After landing, a drone lets go of its parachute by drawing one pin out of three cord eyes. Design the pin. Distances are in mm along its axis, from the middle of the slot where the eyes lie.

- The slot is 10.4 wide, in a block whose outer face is at +26.
- Three bushes of 6 bore lie at -15.3 to -5.3, 5.3 to 15.3 and 15.3 to 25.3.
- Pull on the eyes at opening: 620 N at the middle and 190 N at 3.35 to each side, all one way.
- A servo crank with a stroke of 14.1 moves the pin toward plus. It acts through a 5 mm sleeve, upright, centred at +35.15 when closed. The sleeve lies 5.2 to 8.2 below the pin's axis. The screw head on top, 4.5 across, reaches to 2.7 below the axis. The sleeve also wanders 1.6 sideways.
- Rain and dust; no lubrication.
- 150 a year.

Bending between the bushes sets the load case. Each side takes 500 N over a span of 10.6 mm, so the moment at the middle is 500 × 5.3 - 190 × 3.35 = 2,014 N mm. In a 5.95 mm pin that is 97 MPa. Stainless steel 303 bears it, resists rust and turns well, and every feature of the pin is round.

The tip starts at -8.7, so it sits 3.4 mm inside the far bush. The sleeve has 0.1 mm of play on each side in its groove, so the crank's 14.1 mm move the pin by 14.0 mm. The tip then stands at +5.3, just beyond the slot's edge at 5.2. That leaves only 0.1 mm, so the crank must complete its stroke. A 0.8 mm chamfer leads the tip back in.

Two 15 mm collars form a groove 5.2 mm wide for the sleeve. They overlap it by 2.3 mm, and let it wander sideways. The neck between them is 5 mm, which clears the screw head by 0.2 mm. The inner collar stops at the block's face.

The model, in build123d:

```python
"""Release pin."""

from build123d import *

PIN_CHAMFER = 0.8
RELEASE_PIN_D = 6
RELEASE_TIP = -8.7
BLOCK_X = (-18, 26)
RELEASE_COLLAR, RELEASE_GROOVE, RELEASE_NECK = (15, 6.5, 2.5), 5.2, 5
GROOVE_X = BLOCK_X[1] + 0.05 + RELEASE_COLLAR[1] + RELEASE_GROOVE / 2


def rod_z(d, z0, z1, place=Location()):
    return place * Solid.make_cylinder(d / 2, z1 - z0, Plane.XY.offset(z0))


(d, inner, outer), z0, z1 = RELEASE_COLLAR, GROOVE_X - RELEASE_GROOVE / 2, GROOVE_X + RELEASE_GROOVE / 2
with BuildPart() as pin:
    add(rod_z(RELEASE_PIN_D - 0.05, RELEASE_TIP, z0))
    chamfer(pin.edges().group_by(Axis.Z)[0], PIN_CHAMFER)
    add([rod_z(d, z0 - inner, z0), rod_z(RELEASE_NECK, z0, z1), rod_z(d, z1, z1 + outer)])

result = pin.part
```
